- Encloses the delicate pivot under a viscometer's head, and carries a removable spindle guard and a transport cap. It must come off from below with the head shut.
- Datum: spindle axis and underside of the head's base plate, which has M3 threads on a 15.5 mm radius at 30°, 150° and 270°.
- Inside, cranks sweep an 11.7 mm radius down to 23 mm below the datum. A 5 mm coupling passes out along the axis and must never rub.
- Guard collar: 39 mm bore, 35 mm long, slid up from below to the plate. Its M4 thumb screw, with a 3 mm tip, presses at 90°, 15 mm below the datum. The collar must not turn.
- Thumb screw: 150 N mm, so about 150 / (0.2 × 4) = 190 N.
- Transport cap: M10 × 1 male, 4.5 mm long, seating 38 mm below the datum.
- Splashes and vapour; wiped with water or ethanol.
- 1,500 a year.

The guard slides over the outside and the cranks turn inside, so the cup is a plain thick-walled cylinder. It is turned from aluminium 6061-T6, then milled and drilled.

- **Outside:** 38.8 mm, which slides in the 39 mm collar. A flat 0.3 mm deep at 90° takes the thumb screw and keeps the collar from turning. No screw hole lies behind it, and 190 N on a 3 mm tip is only 27 MPa.
- **Bore:** 26 mm, 1.3 mm clear of the cranks. The 6.4 mm wall holds the three long screws.
- **Floor:** 5 mm thick. The screw heads sink into it from below, in pockets 4 mm deep; deeper than 5 mm, they would break into the bore.
- **Outlet:** 6.5 mm, so the coupling has 0.75 mm all round. The screws' clearance can shift the cup by only 0.2 mm.
- **Boss:** 12 mm across and 4 mm high, tapped M10 × 1. The thread is 5 mm deep and runs on into the floor, so the cap seats before it bottoms.

The model, in build123d:

```python
"""Pivot cup. Z = 0 is the head's underside; the base plate's underside, the brief's datum, is 3 mm higher, at PLATE_Z."""

from math import cos, radians, sin
from build123d import *

UP = (0, 0, 1)
CLEAR = {2: 2.4, 2.5: 2.9, 3: 3.4, 4: 4.5, 6: 6.6}
LOOSE = 0.2
PLATE_Z = 3
CUP_D, CUP_BORE, CUP_Z, CUP_FLOOR, CUP_BOSS_D, CUP_BOSS_H, CUP_HOLE = 39, 26, -31, 5, 12, 4, 6.5
CUP_FLAT = 19.1  # the thumb screw's seat, which also keeps the guard from turning
CUP_SCREW_R, CUP_SINK = 15.5, (6, 4)  # screwed on from below, so that the pivot is reached with the head shut
CUP_SCREWS = [(CUP_SCREW_R * cos(radians(a)), CUP_SCREW_R * sin(radians(a))) for a in (30, 150, 270)]
CAP_THREAD = 10
CAP_PITCH = 1
CAP_TAP = 5
BOSS_Z = CUP_Z - CUP_BOSS_H


def turned(*outline):
    """Revolves an outline of (diameter, z) points into the part being built."""
    revolve(Face(Wire.make_polygon([(d / 2, 0, z) for d, z in outline])), Axis.Z)


def bore(at, way, d, depth, point=False):
    add(Solid.make_cylinder(d / 2, depth, Plane(at, z_dir=way)), mode=Mode.SUBTRACT)
    if point:
        add(Solid.make_cone(d / 2, 0, 0.3 * d, Plane(Vector(at) + Vector(way) * depth, z_dir=way)), mode=Mode.SUBTRACT)


def holes(places, d):
    with Locations(*places):
        Hole(d / 2)


d, floor = CUP_D - LOOSE, CUP_Z + CUP_FLOOR
with BuildPart() as cup:
    turned((CUP_HOLE, BOSS_Z), (CUP_BOSS_D - 0.6, BOSS_Z), (CUP_BOSS_D, BOSS_Z + 0.3), (CUP_BOSS_D, CUP_Z), (d - 1, CUP_Z), (d, CUP_Z + 0.5), (d, PLATE_Z),
           (CUP_BORE, PLATE_Z), (CUP_BORE, floor), (CUP_HOLE, floor))
    split(bisect_by=Plane.XZ.offset(-CUP_FLAT))
    bore((0, 0, BOSS_Z), UP, CAP_THREAD, CAP_TAP)
    bore((0, 0, BOSS_Z), UP, CAP_THREAD - CAP_PITCH, CAP_TAP + 2 * CAP_PITCH)
    holes(CUP_SCREWS, CLEAR[3])
    for x, y in CUP_SCREWS:
        bore((x, y, CUP_Z), UP, *CUP_SINK)

result = cup.part
```
